Horizontal boards fill the end walls of an outdoor cat house, and this one, of which 12,000 are needed a year, spans between two posts 455 mm apart, each with an upright slot 9.6 mm wide and 8 mm deep. Taking its lower edge as datum, the board below sends up a 3 mm thick tongue to 6 mm, and the board above begins at 64 mm with a slot 3.6 mm wide and 8 mm deep in its underside. A brad at each end, 12 mm above the lower edge, nails the board to the posts; one board in six has a rail below it instead, and stands loose in the rail's groove, 9.6 mm wide and 8 mm deep. Rain must drain out of the joints, wet winters and dry summers must not make the stack push on its frame, and a cat may lean on the middle with 80 N.

At this number I want a board that is only cut to length, so it comes from moulded spruce tongue-and-groove, 9 mm thick, and is painted. It is 470 mm long: 7.5 mm stands in each post and 0.5 mm stays free.

The body is 60 mm high on a 64 mm pitch, which leaves a 4 mm open seam. The 3 mm tongue points up, so water runs off it, and enters 6 mm into the next board. The groove below is 3.6 mm wide and 8 mm deep, with lips of 2.7 mm.

From 12% to 20% moisture, spruce grows 64 x 8 x 0.00275 = 1.4 mm, less than the 2 mm that the brads keep free over the tongue. At 7% it shrinks 0.9 mm and the tongue still holds 5 mm. An 80 N push bends the 52 mm of solid wood above the groove to about 13 MPa, which spruce carries.

The model, in CadQuery:

```python
"""Long slat."""

import cadquery as cq

depth = 515
frame_w = 30
groove_d, fit, end_play = 8, 0.6, 0.5  # depth of the posts' slots, room for paint, and play at each end of the slat
slat_t, cover, seam = 9, 64, 4
tongue_t, tongue_in, slat_room = 3, 6, 2  # the groove is slat_room deeper than the tongue goes in
lap = groove_d - end_play
side_span = depth - 2 * frame_w
long_slat_l = side_span + 2 * lap
through = 2000

slat = cq.Workplane("XY").box(long_slat_l, cover - seam, slat_t, centered=(True, False, True))
tongue = cq.Workplane("XY").box(long_slat_l, cover + tongue_in, tongue_t, centered=(True, False, True))
groove = cq.Workplane("XY").box(through, 2 * (tongue_in + slat_room), tongue_t + fit)

result = slat.union(tongue).cut(groove)
```
